- Rainproof cover over a robot's battery room, taken off by hand.
- Datum: robot's mid-plane; the seam with the rear cover (y forward); the tray's underside.
- Tray: sides ±213.8, front wall y 219.8. Foam 6 mm thick runs round it at height 52 to 74.
- At the seam a foam-covered arch has corners at (±213.8, 130.6) and (±168.2, 159.8), before foam. Squeeze all foam to 4.2 mm.
- M5 thumb screws on both sides: y 52 and 177, height 38.
- A 24 mm water fitting rises through the seam.
- Switches on the front wall reach ±194 and height 44; leave them free.
- A box stands ahead at y 246, on a shelf that leaves the front wall at height 46 to 50; leave that free too. Track plates stand at ±243, and screw heads beside the tray from ±225.5, up to height 6.
- Handle in front: two M6 screws 132 mm apart, into blind bosses 25 mm across, welded inside the cover; 300 N lift.
- 100 a year.

At 100 a year a moulded cover doesn't pay. I fold it from one sheet of 2 mm 5052, weld and dress the corner seams, weld the handle's bosses in all round, and powder-coat it.

Its section follows the arch 4.2 mm outside it, so the foam is squeezed by 30%. Dropped straight down, the walls would scrape the foam off. The side skirts therefore flare by 15 degrees over their lowest 14 mm and ride on to it. The front seal is closed another way: the cover drops 10 mm too far forward and then slides back to the seam. Slots with an open foot let it pass over the slack thumb screws and catch them after the slide. Its front is at y 226, so the slide stays 10 mm clear of the box ahead.

The front wall is cut away up to height 52 for the switches and the box's shelf, and the top edge is notched for the water fitting. The handle's holes are in the front slope. Lifted with the screws still caught, the handle pulls ahead of them all, so the two front slots take about 220 N each, which 2 mm bears easily.

CAD program (FreeCAD, mm):

```python
"""Front cover. y counts from 358 mm behind the seam, z from 130 mm below the tray's underside."""

import FreeCAD as App
import Part
from FreeCAD import Vector
from math import acos, atan2, cos, degrees, radians, sin, tan

CLEAR = {3: 3.4, 4: 4.5, 5: 5.5, 6: 6.6, 8: 9}  # ISO 273 clearance holes
TUBE_Z = 97
CLAMP_TOP = 29
SHEET_T, SEAM_GAP = 2, 0.15
BOX_X, BOX_FRONT, BOX_SEAM, COVER_GAP = 220, 584, 358, 6
BOX_TOP, BOX_SHOULDER, BOX_TOP_X, FRONT_SLOPE = 296, 264, 170, 26
BEARER_T = 4
TRAY_Z = TUBE_Z + CLAMP_TOP + BEARER_T
TRAY_TOP = 204
SEAL_W = 22
FLARE_H, FLARE_ANGLE = 14, 15  # the covers' side skirts flare, and ride on to the seals
COVER_SLIDE, COVER_SLOT = 10, 6.5  # a cover drops over its slack thumb screws, and slides toward the seam against its end seal
COVER_SCREW_Y, COVER_SCREW_Z = (410, 535), 168
HANDLE_SCREWS = 132
HANDLE_UP = 18
INLET_D = 24


def handle_seat():
    """The place on a cover's end slope, a little above the shoulder, where its handle stands."""
    angle = degrees(atan2(BOX_TOP - BOX_SHOULDER, FRONT_SLOPE))
    slope = App.Placement(Vector(0, BOX_FRONT, BOX_SHOULDER), App.Rotation(Vector(1, 0, 0), -angle))
    return slope * App.Placement(Vector(0, -HANDLE_UP, 0), App.Rotation())


def folded(facets, bends, t):
    """A box folded from one sheet. facets: the corners of each outer face; bends: the pairs that hang together, at a radius of t.
    Other neighbours meet in a corner seam that is welded shut and dressed; it is drawn open."""
    facets = [[Vector(*p) for p in f] for f in facets]
    middles = [sum(f, Vector()) * (1 / len(f)) for f in facets]
    centre = sum(middles, Vector()) * (1 / len(middles))
    normals = [(f[1] - f[0]).cross(f[2] - f[1]).normalize() for f in facets]
    normals = [n if n.dot(centre - m) > 0 else n * -1 for n, m in zip(normals, middles)]
    solids, edges = [], {}
    for i, facet in enumerate(facets):
        sides = []
        for a, b in zip(facet, facet[1:] + facet[:1]):
            j = next((j for j, f in enumerate(facets) if j != i and a in f and b in f), None)
            inward = normals[i].cross(b - a).normalize()
            if inward.dot(middles[i] - a) < 0:
                inward = inward * -1
            if j is None:
                setback = 0
            else:
                half = tan(acos(normals[i].dot(normals[j])) / 2)
                setback = 2 * t * half if (i, j) in bends or (j, i) in bends else t * half + SEAM_GAP
            sides.append((inward, setback, j))
        corners = []
        for k, p in enumerate(facet):
            (u, du, _), (v, dv, _) = sides[k - 1], sides[k]
            c = u.dot(v)
            corners.append(p + (u * (du - c * dv) + v * (dv - c * du)) * (1 / (1 - c * c)))
        for k, side in enumerate(sides):
            edges[i, side[2]] = (corners[k], corners[(k + 1) % len(facet)])
        solids.append(Part.Face(Part.makePolygon(corners + corners[:1])).extrude(normals[i] * t))
    for i, j in bends:
        n, along, start = normals[i], normals[i].cross(normals[j]).normalize(), edges[i, j][0]
        spans = [sorted((p - start).dot(along) for p in edges[pair]) for pair in ((i, j), (j, i))]
        ends = []
        for p, way in ((start + along * max(s[0] for s in spans), 1), (start + along * min(s[1] for s in spans), -1)):
            if sum(any((q - p).Length < 4 * t for q in f) for f in facets) > 2:
                p = p + along * (way * t)  # corner relief
            ends.append(p)
        a, b = ends
        section = Part.Face(Part.makePolygon([a, b, b + n * t, a + n * t, a]))
        solids.append(section.revolve(a + n * (2 * t), along, degrees(acos(n.dot(normals[j])))))
    return solids[0].fuse(solids[1:]).removeSplitter()


def rounded_box(length, width, height, corner, axis, r):
    """A box with its four edges along axis rounded."""
    box = Part.makeBox(length, width, height, corner)
    return box.makeFillet(r, [e for e in box.Edges if abs(e.tangentAt(e.FirstParameter).dot(axis)) > 0.9])


def make_flare(y, length):
    """The flared foot of the skirt at +x, bent at an inside radius of SHEET_T."""
    t, lean, knee = SHEET_T, radians(FLARE_ANGLE), TRAY_Z + FLARE_H
    centre = Vector(BOX_X + t, y, knee + 0.6 + t * tan(lean / 2))

    def on_bend(r, angle):
        return centre - Vector(r * cos(angle), 0, r * sin(angle))

    hem = Vector(BOX_X + FLARE_H * tan(lean), y, TRAY_Z + 0.6)
    hem_in = hem - Vector(t * cos(lean), 0, t * sin(lean))
    top, top_in = Vector(BOX_X, y, knee + 4), Vector(BOX_X - t, y, knee + 4)
    section = Part.Wire([
        Part.LineSegment(hem, on_bend(t, lean)).toShape(),
        Part.Arc(on_bend(t, lean), on_bend(t, lean / 2), on_bend(t, 0)).toShape(),
        Part.LineSegment(on_bend(t, 0), top).toShape(),
        Part.LineSegment(top, top_in).toShape(),
        Part.LineSegment(top_in, on_bend(2 * t, 0)).toShape(),
        Part.Arc(on_bend(2 * t, 0), on_bend(2 * t, lean / 2), on_bend(2 * t, lean)).toShape(),
        Part.LineSegment(on_bend(2 * t, lean), hem_in).toShape(),
        Part.LineSegment(hem_in, hem).toShape(),
    ])
    return Part.Face(section).extrude(Vector(0, length, 0))


def make_front_cover():
    y0, y1, y2 = BOX_FRONT, BOX_FRONT - FRONT_SLOPE, BOX_SEAM + COVER_GAP / 2
    x, xt, top, mid, foot = BOX_X, BOX_TOP_X, BOX_TOP, BOX_SHOULDER, TRAY_Z
    facets = [[(-xt, y1, top), (xt, y1, top), (xt, y2, top), (-xt, y2, top)],
              [(-xt, y1, top), (xt, y1, top), (x, y0, mid), (-x, y0, mid)],
              [(-x, y0, mid), (x, y0, mid), (x, y0, foot), (-x, y0, foot)]]
    for i in (-1, 1):
        facets += [[(i * xt, y1, top), (i * xt, y2, top), (i * x, y2, mid), (i * x, y0, mid)],
                   [(i * x, y0, mid), (i * x, y2, mid), (i * x, y2, foot), (i * x, y0, foot)]]
    cover = folded(facets, [(0, 1), (1, 2), (0, 3), (3, 4), (0, 5), (5, 6)], SHEET_T)
    cover = cover.cut(Part.makeCylinder((INLET_D + 2) / 2, SHEET_T, Vector(0, BOX_SEAM, top), Vector(0, 0, -1)))

    skirt = y0 - y2 - SHEET_T - SEAM_GAP
    height = FLARE_H + 4
    cover = cover.cut([Part.makeBox(4 * SHEET_T, skirt, 2 * height, Vector(i * x - 2 * SHEET_T, y2, foot - height))
                       for i in (-1, 1)])
    flare = make_flare(y2, skirt)
    cover = cover.fuse([flare, flare.mirror(Vector(0, 0, 0), Vector(1, 0, 0))]).removeSplitter()

    cuts = []
    r = COVER_SLOT / 2
    for y in COVER_SCREW_Y:
        low, high = Vector(-2 * x, y, COVER_SCREW_Z - r), Vector(-2 * x, y, COVER_SCREW_Z + r)
        back = Vector(0, -COVER_SLIDE, 0)
        slot = Part.Wire([
            Part.Arc(low, Vector(-2 * x, y + r, COVER_SCREW_Z), high).toShape(),
            Part.LineSegment(high, high + back).toShape(),
            Part.LineSegment(high + back, low + back).toShape(),
            Part.LineSegment(low + back, low).toShape(),
        ])
        width, rise = COVER_SLOT + 2, 2 * (COVER_SCREW_Z - foot) + COVER_SLOT + 2
        entry = rounded_box(4 * x, width, rise, Vector(-2 * x, y - COVER_SLIDE - width / 2, foot - rise / 2),
                            Vector(1, 0, 0), 1)
        cuts.append(Part.Face(slot).extrude(Vector(4 * x, 0, 0)).fuse(entry).removeSplitter())

    seat = handle_seat().toMatrix()
    for i in (-1, 1):
        hole = Part.makeCylinder(CLEAR[6] / 2, 3 * SHEET_T, Vector(i * HANDLE_SCREWS / 2, 0, -2 * SHEET_T))
        cuts.append(hole.transformed(seat))

    # leaves the switches and sockets on the tray's front wall free
    width, rise = 2 * x - 34, 2 * (TRAY_TOP - SEAL_W - foot)
    cuts.append(rounded_box(width, SHEET_T, rise, Vector(-width / 2, y0 - SHEET_T, foot - rise / 2), Vector(0, 1, 0), 5))
    return cover.cut(cuts).removeSplitter()


result = make_front_cover()
Part.show(result)
```
